- Joins the two halves of a small walker's knee. The lower half swings on it through 104 degrees, thousands of times a term.
- Datum: x along the pin, outboard positive, x = 0 on the leg's centre line.
- Upper half, in ABS: a 4.5 mm reamed hole through a web from x = -1 to -4.02. Outboard of the web is a flat-floored seat, 8 mm wide; inboard of it a 6.3 mm recess, open to the side.
- Lower half: an acetal bush, bore 4 mm, from x = 0.15 to 4.15. It thrusts inboard, against a face wanted at x = 0. A twin leg keeps it from leaving outboard.
- Load: 97 N at the bush.
- The pin must neither turn nor work loose, even as the plastic creeps.
- 80 a year.

The plastic web is only 3 mm thick, so the pin must grip it from both sides without relying on it to hold a screw's tension.

A 7.8 mm flange, 1 mm thick, bears on the seat's floor and gives the thrust face at x = 0. The 4.52 mm shank is knurled and pressed into the web, so it can't turn. It ends at x = -4, 0.02 mm short of the recess floor. An M2.5 screw draws a washer down: it nips the plastic by that 0.02 mm, then seats on the pin's end, metal to metal. Creep can't slacken it.

The journal is 3.95 mm, for 0.05 mm of play, and ends level with the bush. The tapped hole reaches under its root, which leaves a section modulus of 5.1 mm³. There 97 N × 2.15 mm gives 41 MPa, low for stainless 303. That grade turns and taps cleanly, and the whole pin comes from bar on a lathe.

CAD program (CadQuery, mm):

```python
"""Inner knee pin, drawn along z: the brief's x is z here. The flange's thrust face is at z = 0, and the journal points outboard, to +z."""

import cadquery as cq

BLOCK = 11  # square section of tangs, knees and feet
HALF = BLOCK / 2
LEAD = 0.3  # lead-in chamfers
PLAY = 0.05  # clearance of a running or sliding fit, taken off the pin or shaft
END_PLAY = 0.15  # at a thrust face of a knee or a rod pin, set by the turned length of the pin
LAP_GAP = 0.5  # between the two tongues, and wherever else one half of a knee passes the other
KNEE_PIN_D = 4
PIN_SEAT_D, PIN_SEAT = 8, 0.75  # flat-floored, for the pin's flange
PIN_FLANGE_D, PIN_FLANGE_T = PIN_SEAT_D - 0.2, PIN_SEAT + LAP_GAP / 2  # it bears on the floor only; its thrust face lies on the leg's centre line
PIN_SHANK_D, PIN_PRESS = 4.5, 0.02  # knurled, so that the pin can't turn with its screw
KNEE_SINK = 1.5
PIN_END = HALF - KNEE_SINK
M2_5 = 2.5
M2_5_CORE = 2.05
PIN_TAPPED = 5.5
PIN_DRILLED = 6.3
BUSH_L = 4
INNER_BUSH_END = END_PLAY + BUSH_L
INNER_JOURNAL = INNER_BUSH_END
journal = INNER_JOURNAL

pin = (
    cq.Workplane("XY")
    .circle(PIN_FLANGE_D / 2)
    .extrude(-PIN_FLANGE_T)
    .union(cq.Workplane("XY").circle((PIN_SHANK_D + PIN_PRESS) / 2).extrude(-PIN_END))
    .union(cq.Workplane("XY").circle((KNEE_PIN_D - PLAY) / 2).extrude(journal))
    .faces("<Z or >Z")
    .edges()
    .chamfer(LEAD)
)
pin = pin.faces("<Z").workplane().hole(M2_5, PIN_TAPPED)
pin = pin.faces("<Z").workplane().hole(M2_5_CORE, PIN_DRILLED)

result = pin
```
